One push key on a baby's play panel; 60,000 a year.

All heights are below the panel's underside. The panel is 2 mm thick with a 20.6 mm round hole. Centred under it is a click switch: its 3.5 mm round button has its top at 2.4 mm, and the switch body begins at 5.9 mm. The button clicks after 0.25 mm, at 1.6 N, and returns the key by itself. Two fixed posts, 3.2 mm across, stand on opposite sides, 10.2 mm from the axis, with their tops at 2.15 mm. They are there to take slaps.

The key must be easy for a small hand to find and press, must not come out under a 90 N pull, and must have no sharp edge. It will be chewed and wiped.

The key is a hollow dome, 20 mm across, which leaves 0.3 mm all round in its hole. It rises about 5.6 mm above the panel, enough for a palm to find.

A flange of 23.2 mm diameter and 1.2 mm thickness keeps it in. It overlaps the hole's edge by 1.3 mm. A 90 N pull on its root, 75 mm² round, gives only 1.2 MPa in shear.

The flange's top rests 0.5 mm under the panel, so its lower face is at 1.7 mm. The posts stop it after 0.45 mm. That is past the switch's 0.25 mm click; the board under the switch gives the other 0.2 mm, and a slap then goes into the posts.

A central post stands on the switch. Its end has a 4 mm socket, 2.5 mm deep, that fits over the 3.5 mm button and keeps the key centred. Above the socket the post is cored out, which lessens the sink mark on the dome. Its wall is still 2 mm thick where it meets the 1.8 mm dome, so a shallow ring is likely to show there; it harms only the look.

ABS, moulded with walls of about 1.8 mm and parted under the flange, gives a smooth, tough surface.

The part in FreeCAD (millimetres):

```python
"""Round key. z points up, and the panel's underside is at z = 18."""

import FreeCAD as App
import Part
from FreeCAD import Vector
from math import asin, cos, radians, sin, tan

DRAFT = 0.6
TOY_H = 20
TOY_WALL = 2
KEY_FLANGE = 1.2
KEY_GAP = 0.5
ROUND_KEY_D = 20
BOARD_Z = 7
BOARD_T = 1.6
SWITCH_H = 7


def spun(*points):
    """A profile (r, z), turned about z."""
    corners = [Vector(r, 0, z) for r, z in points]
    face = Part.Face(Part.makePolygon(corners + corners[:1]))
    return face.revolve(Vector(0, 0, 0), Vector(0, 0, 1), 360)


def post(d, z0, z1, draft=0):
    """A round post, d across at z0, that widens by the draft toward its root at z1."""
    return spun((0, z0), (d / 2, z0), (d / 2 + abs(z1 - z0) * tan(radians(draft)), z1), (0, z1))


CEILING, BOARD_TOP = TOY_H - TOY_WALL, BOARD_Z + BOARD_T
KEY_UNDER = CEILING - KEY_GAP
SWITCH_TOP = BOARD_TOP + SWITCH_H


def dome(r, z0, z1, rise):
    """A drafted drum from z0 to z1 under a spherical cap."""
    edge = r - (z1 - z0) * tan(radians(1))
    ball = (edge**2 + rise**2) / (2 * rise)
    half = asin(edge / ball) / 2
    mid = Vector(ball * sin(half), 0, z1 + rise - ball + ball * cos(half))
    centre, corner = Vector(0, 0, z0), Vector(r, 0, z0)
    shoulder, tip = Vector(edge, 0, z1), Vector(0, 0, z1 + rise)
    wire = Part.Wire([
        Part.makeLine(centre, corner),
        Part.makeLine(corner, shoulder),
        Part.Arc(shoulder, mid, tip).toShape(),
        Part.makeLine(tip, centre),
    ])
    return Part.Face(wire).revolve(Vector(0, 0, 0), Vector(0, 0, 1), 360)


d = ROUND_KEY_D
under = KEY_UNDER
rise = 5

top = under + KEY_GAP + TOY_WALL + 0.6
crown = top + rise

# A hollow key: its flange keeps it under the panel, and its post stands on the switch's button.
flange = Part.makeCylinder(d / 2 + 1.6, KEY_FLANGE, Vector(0, 0, under - KEY_FLANGE))

result = (
    dome(d / 2, under, top, rise)
    .fuse(flange)
    .cut(dome(d / 2 - 1.8, under - 1.3, top - 0.7, rise - 1.1))
    .fuse(post(6.2, SWITCH_TOP - 2.5, crown - 1.2, draft=DRAFT))
    .cut(spun((0, 0), (2, 0), (2, SWITCH_TOP), (1.45, SWITCH_TOP), (1.2, crown - 2.2), (0, crown - 2.2)))
    .removeSplitter()
)
Part.show(result)
```
